Wafers of 100, 150 and 200 mm are baked on this plate at up to 300 °C. Its centre is the origin; -x is the front.

- Each wafer is placed between four loose ceramic pins, 3 x 8 mm, and lifted by flat tweezers from the front. Spilt solvent must not get through under a wafer.
- Below: a heater 186 mm across and 1 mm thick, pressed up by a 4 mm sheet. Ten M4 screws enter 6 mm, at (±25, ±25) and on a 72 mm radius every 60° from 30°.
- Also below: an M6 sensor at the centre, 7.5 mm long; a cut-out at (50, 0) with M3 screws 24 mm apart along y; an M4 earth screw at (0, 50).
- Four 6 mm spigots at x = -75.9 and 78.1, y = ±77. On each, a 14 mm washer, springs and a screw head stand 5.2 mm high, and must stay below the face.
- Tray walls are 105 mm away at the nearest.
- 300 a year.

Even heat calls for a thick, conductive plate. I mill it from 6061-T6 in two set-ups and hard anodise it. The oxide insulates, so a plate coated all over would have no sure earth. Before anodising, all threads are therefore plugged and a spot 12 mm across is masked on the pocket's floor round the earth hole at (0, 50), so that the earth lug's 8 mm ring lies on bare metal.

It is 202 mm square, so a 200 mm wafer lies inside the 0.5 mm chamfers. It is 15 mm thick, with a pocket 194 mm wide and 5 mm deep for the heater. That leaves 10 mm to spread the heat, and a rim that sheds drips outside it. All threads are blind from the pocket. The sensor's tip ends 2.5 mm under the face.

Over 280 K the plate grows 0.7 mm at each spigot, so those holes are 8 mm, with 1 mm of play. Their counterbores, 16 mm wide and 6 deep, hide the 5.2 mm stack and begin 100.1 mm from the centre, just outside the largest wafer.

Twelve blind holes 5 mm deep hold the pins 3 mm proud, 0.4 mm from each wafer size. A groove 16 x 2.5 mm runs from the front to x = -40, which reaches 10 mm under a 100 mm wafer, or 7 mm if its flat faces the front.

CAD program (CadQuery, mm):

```python
"""Hot plate."""

from math import cos, radians, sin
import cadquery as cq

PITCH = {3: 0.5, 4: 0.7, 5: 0.8, 6: 1, 8: 1.25}


def square(half):
    return [(x, y) for x in (-half, half) for y in (-half, half)]


def polar(radius, angles):
    return [(radius * cos(radians(a)), radius * sin(radians(a))) for a in angles]


LID_T = 1.2
LID_PLAY = 1  # round the tray
TRAY_INSET = LID_T + LID_PLAY  # the rear wall alone lies flush with the lid
POSTS = [(x + TRAY_INSET / 2, y) for x, y in square(77)]  # centred under the tray
PLATE, PLATE_T, PLATE_R, PLATE_CHAMFER = 202, 15, 6, 0.5  # the flat inside the chamfers takes a whole wafer of 200
POCKET_D, POCKET_H = 194, 5  # its rim sheds drips below and outside the heater
CLAMPS = square(25) + polar(72, range(30, 360, 60))
GROWTH_HOLE, MOUNT_BORE, MOUNT_DEPTH = 8, 16, 6  # the plate grows 0.7 at each post; its screws lie outside the largest wafer
EARTH_SCREW = (0, 50)  # a spot 12 wide round it is masked before anodising: the earth lug needs bare metal
CUTOUT_X = 50
CUTOUT_PITCH = 24
CUTOUT_SCREWS = [(CUTOUT_X, s * CUTOUT_PITCH / 2) for s in (-1, 1)]
PLATE_TAPS = {3: (CUTOUT_SCREWS, 5.5, 6.5), 4: ([*CLAMPS, EARTH_SCREW], 7.2, 8.3), 6: ([(0, 0)], 6.5, 8)}  # places, tapped, drilled; plugged before anodising
STOP_D = 3
STOP_HOLE = 3.1
STOP_DEPTH = 5
STOP_PLAY = 0.8
STOP_ANGLE = 35
STOPS = {d: polar((d + STOP_PLAY + STOP_D) / 2, [a + s * STOP_ANGLE for a in (0, 180) for s in (-1, 1)]) for d in (100, 150, 200)}  # for each wafer
GROOVE_W, GROOVE_DEPTH, GROOVE_END = 16, 2.5, -40  # tweezers reach under the wafer from the front

plate = (
    cq.Workplane("XY")
    .box(PLATE, PLATE, PLATE_T, centered=(True, True, False))
    .edges("|Z")
    .fillet(PLATE_R)
    .faces("|Z")
    .edges()
    .chamfer(PLATE_CHAMFER)
    .cut(cq.Workplane("XY").circle(POCKET_D / 2).extrude(POCKET_H))
)

pocket_floor = cq.Workplane("XY", origin=(0, 0, POCKET_H))
for d, (places, tapped, drilled) in PLATE_TAPS.items():
    plate = plate.cut(pocket_floor.pushPoints(places).circle(d / 2).extrude(tapped))
    plate = plate.cut(pocket_floor.pushPoints(places).circle((d - PITCH[d]) / 2).extrude(drilled))

plate = (
    plate.faces(">Z")
    .workplane(origin=(0, 0, PLATE_T))
    .pushPoints(POSTS)
    .cboreHole(GROWTH_HOLE, MOUNT_BORE, MOUNT_DEPTH)
    .pushPoints([p for places in STOPS.values() for p in places])
    .hole(STOP_HOLE, STOP_DEPTH)
    .pushPoints([(GROOVE_END - PLATE / 2, 0)])
    .slot2D(PLATE, GROOVE_W)
    .cutBlind(-GROOVE_DEPTH)
)

result = plate
```
